- Lifts one corner of a quadcopter; turns counter-clockwise seen from above.
- Diameter 203 mm, pitch 152 mm, three blades, to match the motor.
- Thrust 21 N at 16,000 rpm with at most 0.45 N m.
- It sits on a serrated 11 mm face on a 5 mm shaft. The M5 thread starts 6 mm above that face and ends at 19 mm. A flanged nut 7.1 mm high, 11.8 mm across its flange, clamps the hub, so nothing may stand proud there.
- The next rotor's axis is 214.5 mm away.
- Blades meet grass and grit, and are replaced often: 2,000 a year, plus spares.

Frequent replacement and a twisted blade both call for injection moulding. PA6-GF30 is stiff enough to hold its pitch and tough enough for grass.

The hub is 8 mm high, so the nut starts on full thread and still ends below the shaft's tip. Its bore is 5.1 mm. Six pockets, cored 5.5 mm deep from below, keep the hub's walls even. The gate lies in a 90° countersink, 6.7 mm wide, under the nut. It is cut away there and leaves the clamped face flat.

Pull and bending are greatest at the root. The blades are therefore 4.4 mm thick, measured upright, just outside the hub, thin down to 0.9 mm at the tip, and blend into the hub with a radius of 0.8 mm. I estimate about 50 MPa there at 16,000 rpm, still to be proved by a spin test. The thick roots may show sink. Trailing edges keep a 0.5 mm land so that the mould fills.

The part in build123d (millimetres):

```python
"""Propeller CCW."""

from math import hypot, pi, radians, sqrt, tan
from build123d import *

ON_FLOOR = (Align.CENTER, Align.CENTER, Align.MIN)
SIDES = (1, -1)
PROP_PITCH, BLADES, HUB_D, HUB_H, HUB_BORE, HUB_DRAFT = 152, 3, 13.6, 8, 5.1, 1
HUB_POCKET_D, HUB_POCKET_AT, HUB_POCKET_H = 2, 4.8, 5.5  # cored from below
GATE_SINK_D = 6.7  # a 90 degree countersink under the nut: the gate lies in it, below the clamped face, and is cut away with it
GATE_SINK_H = (GATE_SINK_D - HUB_BORE) / 2
CAMBER, TRAILING_LAND, CHORD_STATIONS = 0.035, 0.5, (0.06, 0.15, 0.3, 0.5, 0.75, 1)
ROOT_R = 0.8  # each blade thickens toward the hub and is blended into it
BLADE = [(4, -3.6, 4, 5.2, 5.4), (11, -4.8, 5.8, 6.1, 4.4), (18, -6, 7.2, 6.8, 3.5), (26, -7.5, 8.2, 7.2, 3),
         (34, -7.8, 8.8, 7.4, 2.8), (42, -7.2, 9.1, 7.4, 2.6), (52, -6, 9.3, 7.4, 2.3), (64, -4.8, 9, 7.4, 2),
         (76, -3.9, 8.1, 7.3, 1.7), (86, -3.3, 6.8, 7.3, 1.4), (93, -3.1, 5.4, 7.2, 1.2), (97.5, -3, 4.2, 7.1, 1.1),
         (100, -3, 2.7, 6.9, 1), (101.5, -2.8, 0, 6.4, 0.9)]


def section(points):
    """Half the section (radius, z) of a turned piece."""
    with BuildSketch(Plane.XZ) as sketch:
        Polygon(*points, align=None)
    return sketch.sketch


def camber_point(row, u):
    """(y, z) on the blade's middle line, u = 0 at the leading edge and 1 at the trailing edge. The pitch eases off toward the hub."""
    radius, trailing, leading, height, _ = row
    width, slope = leading - trailing, min(PROP_PITCH / (2 * pi * radius), 0.5 + 0.007 * radius)
    return leading - u * width, height - u * width * slope + 4 * CAMBER * width * u * (1 - u)


def blade_section(row):
    """An aerofoil: back and face, a round nose, and a land at the trailing edge."""
    def point(u, way):
        y, z = camber_point(row, u)
        return row[0], y, z + way * (1.3 * sqrt(u) * (1 - u) * (row[4] - 0.6 * TRAILING_LAND) + sqrt(u) * TRAILING_LAND / 2)

    back, face = ([point(u, way) for u in CHORD_STATIONS] for way in SIDES)
    nose = [face[0], point(CHORD_STATIONS[0] / 4, -1), point(0, 0), point(CHORD_STATIONS[0] / 4, 1), back[0]]
    return Face(Wire([Edge.make_spline(nose, parameters=[0, 1, 2, 3, 4]), Edge.make_spline(back, parameters=list(CHORD_STATIONS)),
                      Edge.make_line(back[-1], face[-1]), Edge.make_spline(face, parameters=list(CHORD_STATIONS))]))


def blade():
    with BuildPart() as part:
        loft([blade_section(row) for row in BLADE])
    return part.part


def hub():
    r, waist = HUB_D / 2, HUB_H / 2 * tan(radians(HUB_DRAFT))
    with BuildPart() as part:
        revolve(section([(0, 0), (r - waist, 0), (r, HUB_H / 2), (r - waist, HUB_H), (GATE_SINK_D / 2, HUB_H),
                         (HUB_BORE / 2, HUB_H - GATE_SINK_H), (0, HUB_H - GATE_SINK_H)]), Axis.Z)
    return part.part


def hub_hollows():
    """The bore, and six pockets that keep the hub's walls even."""
    with BuildPart() as part:
        Cylinder(HUB_BORE / 2, HUB_H, align=ON_FLOOR)
        with PolarLocations(HUB_POCKET_AT, 2 * BLADES):
            Cone(HUB_POCKET_D / 2, HUB_POCKET_D / 2 - HUB_POCKET_H * tan(radians(HUB_DRAFT)), HUB_POCKET_H, align=ON_FLOOR)
    return part.part


def bladed_hub():
    with BuildPart() as part:
        add(hub())
        with PolarLocations(0, BLADES):
            add(blade())
        fillet(part.edges().filter_by(GeomType.BSPLINE).filter_by(lambda e: hypot(e.center().X, e.center().Y) < HUB_D), ROOT_R)
    return part.part


with BuildPart() as part:
    add(bladed_hub())
    add(hub_hollows(), mode=Mode.SUBTRACT)

result = part.part
```
